On a small tracked robot, this part carries a track's drive shaft outward from the hull into the middle of the wheel. Distances are from the hull's outer face, outward positive. The hull wall is 9 mm thick, with a 53 mm bore and four M4 threads on a 66 mm circle, at 45° to the vertical. A bead of flange sealant closes the joint between this part and the hull. The 35 mm shaft runs in two 35 × 47 × 7 bearings, at −6 to +1 and 45 to 52, with a 38 × 47 × 5 lip seal at 52 to 57. The shaft's flange turns from 58 outward. A gear turns inside the hull, up to −10. The wheel's hub, bored 55 mm, spins round this part from 16 outward. The worst load is 565 N across the shaft, 122 mm out. It works in mud and water jets; 200 are needed a year.

The wheel leaves a 55 mm tunnel and the bearings need 47, so the shape is a thin barrel with a flange. I turn it from 6061 tube in two chuckings. A 53 mm barrel clears the hub by 1 mm all round and leaves 3 mm of wall over the bearings. Between them the bore drops to 44, which gives each outer ring a shoulder.

The load bends the barrel's root with at most 565 N × 116 mm = 66 Nm. Over a section modulus of 7,670 mm³ that is 9 MPa.

A pilot 8 mm long and 0.04 under size centres the housing in the hull. The flange is 76 mm across and 6 thick, and takes the four screws outside the barrel. The outer seat runs on to the end at 57, so bearing and seal share one bore. That end stays 1 mm short of the turning flange, and the inner end stops at −8, clear of the gear.

The model, in OpenSCAD:

```openscad
// Axle housing. z runs outward from the robot's middle; the hull's outer face is at z = 126.

$fn = 96;

HULL_X = 126;
AXLE_SEAT_D = 53;
AXLE_BOLT_CIRCLE = 66;
CLEAR_M4 = 4.5;
TIGHT = 0.02;  // bearing seats are bored so much under size
eps = 0.01;

pilot = AXLE_SEAT_D - 0.04;
bore = 47 - TIGHT;  // 61807 seats

function toward(a, b, distance) = a + (b - a) / norm(b - a) * distance;

// Revolves a closed profile of [diameter, z] or [diameter, z, chamfer] about the z axis.
module turn(profile) {
    n = len(profile);
    points = [for (p = profile) [p[0] / 2, p[1]]];
    corners = [
        for (k = [0 : n - 1], step = len(profile[k]) > 2 ? [-1, 1] : [0])
            step == 0
                ? points[k]
                : toward(points[k], points[(k + step + n) % n], profile[k][2])
    ];
    rotate_extrude() polygon(corners);
}

module hole(d, z0, z1) {
    translate([0, 0, z0 - eps]) cylinder(d = d, h = z1 - z0 + 2 * eps);
}

difference() {
    turn([
        [bore, 118, 0.5], [pilot, 118, 0.5], [pilot, HULL_X],
        [76, HULL_X], [76, 132, 0.5], [53, 132],
        [53, 183, 0.5], [bore, 183, 0.5], [bore, 171],
        [44, 171], [44, 127], [bore, 127]
    ]);
    for (angle = [45 : 90 : 315])
        rotate([0, 0, angle])
            translate([AXLE_BOLT_CIRCLE / 2, 0, 0])
                hole(CLEAR_M4, HULL_X, 132);
}
```
